If a drink tips over in a robot's delivery bay, it must not run down into the door drives. The leak path is the joint between the door frame's throat and the bay's liner, and this part closes it.

Sizes are from the middle of the opening. The throat ends in a flat edge, 2.5 mm thick, round an opening 277.5 × 213.5 mm with 12.7 mm corners. Facing it is the liner's flat collar, with an opening of 277.4 × 213.4 mm. The collar reaches 142.5 mm to each side, 116.5 mm down and 126.5 mm up. The gap between the two faces is 2 mm. The liner is pushed in from behind, square to the joint, and comes out again for cleaning.

Food, drink and mild cleaners reach it. Two bays per robot make 2,000 a year.

Closed-cell foam keeps liquid out of itself as well as out of the joint. At 3 mm thick it is squeezed to 2 mm, by a third, which seals even if the two mouldings are slightly out of flat.

I die-cut it from self-adhesive sheet as one closed frame. Four strips would use less foam, but every corner would be a joint that could leak.

The opening matches the collar's, 277.4 × 213.4 mm, so nothing projects to catch a tray or hold crumbs. The band is 3.8 mm wide. The throat's 2.5 mm edge bears on its inner part, and 1.3 mm is left outside for misplacement. The outside is 285 × 221 mm and lies within the collar.

The adhesive side goes on the collar, so the gasket leaves with the liner and is wiped with it.

The part in FreeCAD (millimetres):

```python
"""Throat gasket."""

import FreeCAD as App
import Part
from FreeCAD import Vector

THIN_WALL = 2.5
THROAT_HALF = 140
THROAT_H = 216
THROAT_R = 14
COLLAR_W = 3.8
FOAM_T = 3


def panel(x0, x1, y0, y1, r, z0, z1):
    """A plate between these limits, with upright corners of radius r."""
    plate = Part.makeBox(x1 - x0, y1 - y0, z1 - z0, Vector(x0, y0, z0))
    corners = [e for e in plate.Edges if e.BoundBox.ZLength > (z1 - z0) / 2]
    return plate.makeFillet(r, corners)


def pierce(shape, limits, reach=8):
    """Cuts the panel through whatever lies within reach on both of its sides."""
    return shape.cut(panel(*limits, -reach, reach))


LINER_HALF, LINER_R, GASKET_H = THROAT_HALF + THIN_WALL, THROAT_R + THIN_WALL, THROAT_H + 2 * THIN_WALL
GASKET_RIM, MOUTH = ((w - LINER_HALF, LINER_HALF - w, w - GASKET_H / 2, GASKET_H / 2 - w, LINER_R - w) for w in (0, COLLAR_W))

frame = panel(*GASKET_RIM, 0, FOAM_T)
frame = pierce(frame, MOUTH)

result = frame
Part.show(result)
```
